This rod spreads three rollers as an air piston pushes it down 5 mm. Datum: the piston's flat lower face, 9.8 mm across; depths run down from it.
- Piston: a blind reamed seat, 6 mm across and 5 mm deep, above the datum, with a 0.3 mm chamfer at its mouth.
- Rollers: 7 mm across, 120° apart. Their centres start 7.96 mm from the axis at 9.78 deep. At full stroke they must be 11.09 mm out, then 4.35 deep.
- Guides: a 17 mm throat round the rod's top, and a 4 mm hole that starts 23.5 deep with the rod up and is 7.4 mm long. The hole ends at the gripper's foot, which the rod may not pass.
- Return spring: 7 mm outside, 5.4 mm inside, upper end 8.9 deep, 12 to 22 N.
- Stop: a flat face with an 8 mm opening, 13.9 deep with the rod up.
- Load: 161 N from the piston, 93 N on each roller.
- 1,000 a year, 1.6 million strokes each.

Relative to the rod, each roller moves 3.13 mm out and 5.43 mm up. That is a slope of 30 degrees to the axis, so the working face is a cone of 60 degrees. The rollers touch it between diameters of 9.9 and 16.1 mm, and it runs from 8.8 to 16.92 mm to cover both.

Its large end carries on as a short cylindrical rim, which slides in the throat. The small end is a flat face at 8.9 mm deep. It seats the spring and, after 5 mm, lands on the stop round the 8 mm opening. The 3.92 mm shank passes through the spring and ends flush with the foot at full stroke. With the rod up only about 2 mm of it is guided, which I accept.

The rollers need a hard face and the press fit a tough spigot. So the rod is turned from 16MnCr5 and case hardened, with the spigot stopped off. Shank, cone, rim and spigot are then ground true with each other.

The model, in build123d:

```python
"""Cone rod. The face that bears on the piston is at z = 0. The cone's small end carries the spring and stops on the guide."""

from math import cos, radians, sin, tan
from build123d import *

PIVOT_R, PIVOT_Z = 10.8, -30
LEAN = 4                            # each roller sits on a pivoted finger, whose leg leans out by so many degrees with the rod up
STROKE = 5
LEAD_IN = 0.3
BODY_L = 42
BORE_TOP_Z = -2
NOSE = (-2.2, 9.3)                                  # the roller's centre: pressure angle 47 degrees open, 28 closed
ROLLER_D = 7
PISTON_HEAD = 3.6
HUB_L = 5.5
PISTON_L = PISTON_HEAD + HUB_L
CONE_D, CONE_ANGLE, SHANK_D, ROD_ROOT = 16.92, 30, 3.92, 0.2
SPIGOT_D, SPIGOT_L, SPIGOT_PRESS = 6, 4.2, 0.015    # H7/p6 in the piston; air and spring both push the two together
GUIDE_L = 17
ROD_Z = BORE_TOP_Z - PISTON_L
GUIDE_TOP_Z = GUIDE_L - BODY_L
STOP_FACE = GUIDE_TOP_Z + STROKE - ROD_Z
ROD_END = STROKE - BODY_L - ROD_Z


def opened(x, z, swing=0):
    """Radius and height of a point of the finger, open or swung in by so many degrees."""
    lean = radians(LEAN - swing)
    return PIVOT_R + x * cos(lean) - z * sin(lean), PIVOT_Z + x * sin(lean) + z * cos(lean)


ROLLER_R, ROLLER_Z = opened(*NOSE)
CONE_APEX = ROLLER_Z - ROD_Z + ROLLER_D / 2 / sin(radians(CONE_ANGLE)) - ROLLER_R / tan(radians(CONE_ANGLE))
STOP_D = 2 * (STOP_FACE - CONE_APEX) * tan(radians(CONE_ANGLE))


def cone_at(d):
    """Height on the rod at which its cone is d across."""
    return CONE_APEX + d / 2 / tan(radians(CONE_ANGLE))


def corners(sketch, *points):
    """The sketch's corners at these points."""
    return [sketch.vertices().sort_by_distance((*point, 0))[0] for point in points]


spigot = (SPIGOT_D + SPIGOT_PRESS) / 2
roots = [(SHANK_D / 2, STOP_FACE), (spigot, 0)]
ends = [(SHANK_D / 2, ROD_END), (CONE_D / 2, 0), (spigot, SPIGOT_L)]
with BuildPart() as rod:
    with BuildSketch(Plane.XZ) as half:
        Polygon((0, ROD_END), ends[0], roots[0], (STOP_D / 2, STOP_FACE), (CONE_D / 2, cone_at(CONE_D)), ends[1], roots[1], ends[2],
                (0, SPIGOT_L), align=None)
        fillet(corners(half, *roots), ROD_ROOT)
        chamfer(corners(half, *ends), LEAD_IN)
    revolve(axis=Axis.Z)

result = rod.part
```
